- The finger piece on each key of a cassette mechanism.
- Datum: top end of the mechanism's lever, on its centre line; mm.
- Lever: flat steel, 6 x 2.5, upright, with the 6 along the row. It moves 3.5 down under a finger, with up to 20 N.
- Neighbouring levers: 17 apart, in a row of six, each with the same key.
- Deck of the cabinet: 11.5 below the lever's end. Its window is 18.4 from front to back, and the mechanism comes out downward through it with the keys on.
- Hinged cover above: 3 over the lever's end.
- Must not come off or wobble in use.
- 600,000 a year, six in each player.

Each key is a hollow ABS cap, 16 mm wide, 17 from front to back and 9 high, from a straight mould. At 17 mm pitch that leaves 1 mm between keys. The window clears the cap by 0.7 mm at front and back, so the mechanism can be taken out without pulling the keys off.

Walls and top are about 1.5 mm thick. Under the top stands a socket 6.2 x 2.7 mm and 5.5 deep, which leaves 0.1 mm round the lever for glue. The lever's end meets the socket's roof, so a finger's 20 N goes straight into steel and the glue only has to keep the key from lifting or rocking.

The top lies 1.5 mm above the lever's end, half of the room under the cover. The rim hangs 7.5 mm below the lever's end; pressed 3.5 mm, it still clears the deck by 0.5.

The part in CadQuery (millimetres):

```python
"""Tape key. z = 0 is its rim, 7.5 below the lever's end; z points up, x along the row."""

from math import radians, tan
import cadquery as cq


def rect(width, depth, r):
    return cq.Sketch().rect(width, depth).vertices().fillet(r)


def taper(width, depth, r, a, b, draft=1):
    """A drafted prism, full size at a and narrowing toward b."""
    inset = (b - a) * tan(radians(draft))
    return (
        cq.Workplane("XY")
        .placeSketch(
            rect(width, depth, r).moved(cq.Location(cq.Vector(0, 0, a))),
            rect(width - 2 * inset, depth - 2 * inset, r - inset).moved(
                cq.Location(cq.Vector(0, 0, b))
            ),
        )
        .loft(ruled=True)
    )


key = taper(16, 17, 2, 0, 9).faces(">Z").edges().fillet(1)
key = key.cut(taper(13, 14, 0.5, 0, 7.5))
key = key.union(taper(8.2, 4.8, 1, 2, 8, -0.6))
key = key.cut(cq.Workplane("XY", origin=(0, 0, 2)).rect(6.2, 2.7).extrude(5.5))

result = key
```
